- Covers the top of a drone's removable starboard wing; 120 a year.
- Datum: leading edge at the root; x outboard, y aft.
- Plan: root chord 223 mm, at x 0, where the wing meets a fairing that stays on the drone's boom. At x 815 a tip piece takes over, with the leading edge at y 140 and the trailing edge at y 243.
- Upper surface: at the root 4.6% of the chord high at 5% back, 8.8% at 20%, 9.7% at 30%, 9.6% at 40%; at the tip piece 4.7%, 9.0%, 9.9% and 9.9%; straight from 62% to 0.6 mm at the trailing edge.
- Lower skin: meets this one at the chord plane, glued.
- Inside: aluminium spar at 20% of the chord, ribs and foam cores, all bonded on.
- Aileron: hinge line in the upper face from x 323, y 178 to x 774, y 210, bridged by a tape 16 mm wide.
- Lift of 131 N on the wing; the spar then strains by 0.15%.
- -20 to 45 °C, in sun and wind.

Foam and ribs hold the shape and the spar carries the bending, so the skin can be thin. I form it from polycarbonate, 0.8 mm thick, about 0.11 kg. Following the spar's 0.15% strain, it sees only 3.6 MPa (0.0015 × 2,400 MPa) from the lift. Heat adds to that: in the sun the skin can reach about 60 °C, 40 K above the temperature at which it was glued, and it then wants to grow 0.17% more than the aluminium spar (40 K × (65 − 23) × 10⁻⁶ per K). Held back, it is pressed by another 4.0 MPa. The 7.6 MPa together is far below the 60 MPa or so at which polycarbonate yields, but could raise ripples where no foam backs the skin, so the first wing has to be looked at warm. White paint keeps the sunlight off the polycarbonate, which would turn brittle without it.

The wing splits at its chord plane, so this half has no undercut and comes straight off a hollow tool. Its edge is trimmed 0.05 mm above that plane, for half of a 0.1 mm glue line. Both ends stop 0.2 mm short of their neighbours.

A notch at the rear makes way for the aileron. Its front edge runs 0.8 mm ahead of the hinge line, which gives the tape room to bend. The notch's inner corners are rounded to 2.7 mm, since a sharp corner would start a crack in so thin a sheet.

The model, in build123d:

```python
"""Starboard upper wing skin.

Here x runs to port from the middle of the aircraft, y aft and z up from the chord plane; the brief's datum lies at (-345, 25, 0).
The skin is drawn for the port wing, at positive x, and mirrored at the end.
"""

import math
from collections import namedtuple
from build123d import *

SKIN_WALL = 0.8
BOND = 0.1  # glue line between a skin and what lies in it
SEAM = 0.1  # half the glue line between two pieces that butt
MILL_R = 2.7
Flank = namedtuple("Flank", "slope knee nose")  # one side of an aerofoil: a curve from the nose to the knee, then straight
WING_FOIL = (Flank(0.18, 0.62, 0.045), Flank(0.04, 0.25, 0.022))  # upper and lower; 12% thick
TRAILING = 0.6  # half the thickness of a trailing edge
ROOT_X = 345
TIP_X = 1160
ROOT_LE, ROOT_TE, TIP_LE, TIP_TE = 25, 248, 165, 268
SKIN_FROM = ROOT_X + 2 * SEAM
AILERON_ROOT, AILERON_TIP = (668, 203), (1119, 235)  # the ends of the hinge line
WING_SERVO = (828, 171)  # the middle of the aileron servo's cover, in the lower skin
COVER_GAP = 0.4
FLAP_GAP = 0.8
SERVO_COVER = (50, 47)
SERVO_Y = -6
SERVO_Z = 2.8
ARM_X = -17
ARM_L = 11
AILERON_ROD = 56
HORN_H = ARM_L - SERVO_Z


def at(origin, z=(0, 0, 1), x=None):
    return Plane(origin, x_dir=x, z_dir=z).location


def leading(x):
    return ROOT_LE + (TIP_LE - ROOT_LE) * (x - ROOT_X) / (TIP_X - ROOT_X)


def trailing(x):
    return ROOT_TE + (TIP_TE - ROOT_TE) * max(x - ROOT_X, 0) / (TIP_X - ROOT_X)


def flank_plane(flank, side, x, y, edge):
    """The flat part of a panel's upper (1) or lower (-1) face, from x, y. edge gives the trailing edge at any x."""
    normal = Vector(-side * flank.slope * (edge(x + 1) - edge(x)), side * flank.slope, 1)
    return Plane((x, y, side * (TRAILING + flank.slope * (edge(x) - y))), z_dir=normal)


Control = namedtuple("Control", "hinge servo link link_end horn length")


def control(foil, edge, root, tip, cover, rod):
    """Frames of a control surface on its panel: the hinge line in the upper face, the servo's cover, the link's ends and the horn at the lower."""
    start, end = (flank_plane(foil[0], 1, *point, edge) for point in (root, tip))
    way = (end.origin - start.origin).normalized()
    lower = flank_plane(foil[1], -1, *cover, edge)
    servo = Plane(lower.origin, x_dir=way, z_dir=lower.z_dir - way * lower.z_dir.dot(way))
    foot = servo.from_local_coords((ARM_X, SERVO_Y + rod, 0))
    horn = foot - servo.z_dir * (lower.to_local_coords(foot).Z + SEAM)
    pin = servo.from_local_coords((ARM_X, SERVO_Y, -HORN_H))
    link = at(pin, way.cross(horn - servo.z_dir * HORN_H - pin), way)
    return Control(at(start.origin, start.z_dir, way), servo.location, link, link * Pos(0, rod) * Rot(180, 0, 0), at(horn, servo.z_dir, way), (end.origin - start.origin).length)


AILERON = control(WING_FOIL, trailing, AILERON_ROOT, AILERON_TIP, WING_SERVO, AILERON_ROD)


def foil_face(x, nose, tail, foil=WING_FOIL, inset=0, least=0.5):
    """An aerofoil in the plane at x. With an inset it is the room inside a skin, cut off where it is `least` thick."""
    chord = tail - nose
    end = 1 - (least + 2 * (inset - TRAILING)) / (foil[0].slope + foil[1].slope) / chord if inset else 1
    with BuildSketch(Plane.YZ.offset(x)) as section:
        with BuildLine():
            ends = []
            for side, flank in zip((1, -1), foil):
                line = [(nose + s * chord, side * (TRAILING + flank.slope * chord * (1 - s) - inset)) for s in (flank.knee / 3, flank.knee, end)]
                Bezier((nose + inset, 0), (nose + inset, side * max(flank.nose * chord - 1.2 * inset, flank.nose * chord / 3)), *line[:2])
                Line(*line[1:])
                ends.append(line[2])
            Line(*ends)
        make_face()
    return section.sketch.faces()[0]


def wing_face(x, inset=0, least=0.5):
    return foil_face(x, leading(x), trailing(x), WING_FOIL, inset, least)


def half_skin(face, ends, side, rim):
    with BuildPart() as skin:
        loft([face(x) for x in ends], ruled=True)
        loft([face(x, SKIN_WALL, 0.1) for x in ends], ruled=True, mode=Mode.SUBTRACT)
        split(bisect_by=Plane.XY.offset(side * rim), keep=Keep.TOP if side > 0 else Keep.BOTTOM)
    return skin.part


def in_plan(place):
    """A frame as it is seen from above."""
    plane = Plane(place)
    return Location((plane.origin.X, plane.origin.Y), math.degrees(math.atan2(plane.x_dir.Y, plane.x_dir.X)))


def aileron_notch():
    with BuildSketch() as notch:
        with Locations(in_plan(AILERON.hinge) * Pos(AILERON.length / 2, 40 - FLAP_GAP)):
            RectangleRounded(AILERON.length, 80, MILL_R)
    return notch.sketch


def servo_opening(surface):
    with BuildSketch() as opening:
        with Locations(in_plan(surface.servo)):
            RectangleRounded(SERVO_COVER[0] + 2 * COVER_GAP, SERVO_COVER[1] + 2 * COVER_GAP, 3 + COVER_GAP)
    return opening.sketch


def wing_skin(side):
    with BuildPart() as skin:
        add(half_skin(wing_face, (SKIN_FROM, TIP_X - 2 * SEAM), side, BOND / 2))
        extrude(aileron_notch(), amount=30, both=True, mode=Mode.SUBTRACT)
        if side < 0:
            extrude(servo_opening(AILERON), amount=30, both=True, mode=Mode.SUBTRACT)
    return skin.part


part = wing_skin(1)

with BuildPart() as twin:
    mirror(part, about=Plane.YZ)

result = twin.part
```
